- The visible face of a 24-port patch panel, 482.6 x 43.6 mm; it guides plugs into the jacks.
- Positions from the middle of the face: x right, y back, z up.
- Jacks: groups at x = ±53.75 and ±161.25, ports ±8.75, ±26.25 and ±43.75 from each. Noses 14.5 wide, z = -8 to 8, faces at y = 5 to 5.6. They tilt in from behind and need z = ±11.5 free there.
- Steel frame: front at y = 14. Six 2.2 x 9.5 screws come through its 1.5 mm sheet at x = 0 and ±178.75, z = ±14.6; the end holes allow sideways movement.
- Steel ears: fronts at y = 2.5, from x = ±220 outward. Rack screw heads, 12 across, must bear on them at x = ±232.55, z = ±15.875.
- Support hooks: from x = ±218.5 outward, behind y = 10.
- Earth screw: 4 across, at x = 210, z = 17, back from y = 8. The frame's tapped collar round it is 5.5 across, back from y = 12.8.
- Four labels, 101 x 6.6 x 0.3, one under each group.
- 5 to 40 °C, V-0; 30,000 a year.

With 24 funnels and six screw points in one piece, this is an injection moulding, in PC-ABS V0. The face is 2.5 thick.

Each window narrows from 15.1 x 19.8 to 15 x 16.6 at y = 4.5, just ahead of the jack. Behind that only the dividers go on to the frame, so nothing blocks a tilting jack. They leave 15.7 for the 14.5 nose, 0.6 each side. At the end ports 20 K of heat, 0.1% of shrinkage spread and screw play take about 0.55.

Skirts 435 long stiffen the top and bottom edges and end short of the hooks. Screw bosses are 4.8 across with a 1.9 pilot, each tied to a skirt by a rib. Corner notches of 15.3 x 12.3 let the rack screws reach steel. Label recesses are 0.6 deep with 0.2 of play all round.

Draft behind the face is 0.6° and there are no undercuts; the mould halves meet at the funnels' ends. The thinnest wall is 1.0, at the ribs' tips, so the grade must hold V-0 there.

CAD program (CadQuery, mm):

```python
"""Front cover."""

import cadquery as cq
import math

WIDTH, HEIGHT, CORNER_R = 482.6, 43.6, 4
GROUPS, GROUP_PITCH = 4, 107.5
PORTS, PORT_PITCH = 6, 17.5
NOSE_W, NOSE_H = 14.5, 16  # nose of a keystone jack
MOUTH, THROAT = (15.1, 19.8), (NOSE_W + 0.5, NOSE_H + 0.6)
PORT_W = 14.8
GROUP_X = [(i - (GROUPS - 1) / 2) * GROUP_PITCH for i in range(GROUPS)]
PORT_X = [x + (i - (PORTS - 1) / 2) * PORT_PITCH for x in GROUP_X for i in range(PORTS)]
FACE_T, EDGE_R = 2.5, 0.5  # thickness
FUNNEL_Y = 4.5  # ends just before the jack's face, which lies 8.4 to 9 before its catch
NOTCH_W, NOTCH_H, NOTCH_R = 15.3, 12.3, 6.5
WALL, DRAFT, ROOT_R = 1.8, 0.6, 0.5
SKIRT_W, SKIRT_R = 435, WALL / 2  # length, and radius at the root
BLOCK = ((PORTS - 1) * PORT_PITCH + PORT_W + 2 * WALL, 21.6)  # funnels and dividers of six ports
JACK_ROOM = (NOSE_W + 1.2, 23)  # the frame alone locates the jack; the cover may shrink or grow 0.6 beside it
BOSS_D, PILOT_D, RIB_T, RIB_H = 4.8, 1.9, 1.2, 7.5
SCREW_X, SCREW_Z = PORT_X[-2] - PORT_PITCH / 2, 14.6  # clear of the earth lug
SCREWS = [(x, z) for x in (-SCREW_X, 0, SCREW_X) for z in (-SCREW_Z, SCREW_Z)]
LABEL_W = 101
LABEL_H = 6.6
LABEL_R = 0.5
LABEL_Z = -15.3
RECESS_PLAY, RECESS_DEPTH = 0.4, 0.6
WEB_Y = 14


def depth(y):
    """The plane at y behind the face; its x and y are the panel's x and z, and it looks to the front."""
    return cq.Workplane("XZ", origin=(0, y, 0))


def funnel():
    """Mouth of a port, sloping in at top and bottom toward the jack's face."""
    return depth(0).rect(*MOUTH).workplane(offset=-FUNNEL_Y).rect(*THROAT).loft(ruled=True)


body = WEB_Y - FACE_T
cover = (
    cq.Workplane()
    .box(WIDTH, FACE_T, HEIGHT, centered=(True, False, True))
    .edges("|Y")
    .fillet(CORNER_R)
    .faces("<Y")
    .edges()
    .fillet(EDGE_R)
)

# Skirts, dividers and screw bosses reach back to the frame
cover = cover.union(
    depth(FACE_T)
    .pushPoints([(0, -(HEIGHT - WALL) / 2), (0, (HEIGHT - WALL) / 2)])
    .rect(SKIRT_W, WALL)
    .pushPoints([(x, 0) for x in GROUP_X])
    .rect(*BLOCK)
    .pushPoints(SCREWS)
    .circle(BOSS_D / 2)
    .extrude(-body, taper=DRAFT)
)
at_back = cq.selectors.NearestToPointSelector((0, FACE_T, 0))
back = cover.faces(at_back).val()
cover = cover.newObject([edge for wire in back.innerWires() for edge in wire.Edges()]).fillet(ROOT_R)
back = cover.faces(at_back).val()
cover = cover.newObject(
    [edge for edge in back.outerWire().Edges() if abs(edge.Center().x) < SKIRT_W / 2 + 0.01]
).fillet(SKIRT_R)

# A rib ties each boss to a skirt
rib = HEIGHT / 2 - WALL / 2 - SCREW_Z
cover = cover.union(
    depth(FACE_T)
    .pushPoints([(x, z + rib / 2 * z / SCREW_Z) for x, z in SCREWS])
    .rect(RIB_T, rib)
    .extrude(-RIB_H, taper=DRAFT)
)
cover = cover.cut(depth(WEB_Y).pushPoints(SCREWS).circle(PILOT_D / 2).extrude(body, taper=DRAFT))

# Ports: behind each funnel only the dividers run on, so that the jack's nose, rib and latch swing in and out freely
mouth = funnel().val()
cover = cover.cut(
    cq.Workplane().pushPoints([(x, 0) for x in PORT_X]).eachpoint(lambda loc: mouth.moved(loc))
)
spread = 2 * (WEB_Y - FUNNEL_Y) * math.tan(math.radians(DRAFT))
cover = cover.cut(
    depth(WEB_Y)
    .pushPoints([(x, 0) for x in PORT_X])
    .rect(JACK_ROOM[0] + spread, JACK_ROOM[1] + spread)
    .extrude(WEB_Y - FUNNEL_Y, taper=DRAFT)
)

# The corners are notched, so that the M6 rack screws bear on the steel ears
cover = cover.cut(
    depth(0)
    .rarray(WIDTH, HEIGHT, 2, 2)
    .rect(2 * NOTCH_W, 2 * NOTCH_H)
    .extrude(-FACE_T)
    .edges("|Y")
    .fillet(NOTCH_R)
)

# Label recesses
cover = cover.cut(
    depth(0)
    .pushPoints([(x, LABEL_Z) for x in GROUP_X])
    .rect(LABEL_W + RECESS_PLAY, LABEL_H + RECESS_PLAY)
    .extrude(-RECESS_DEPTH)
    .edges("|Y")
    .fillet(LABEL_R)
)

result = cover
```
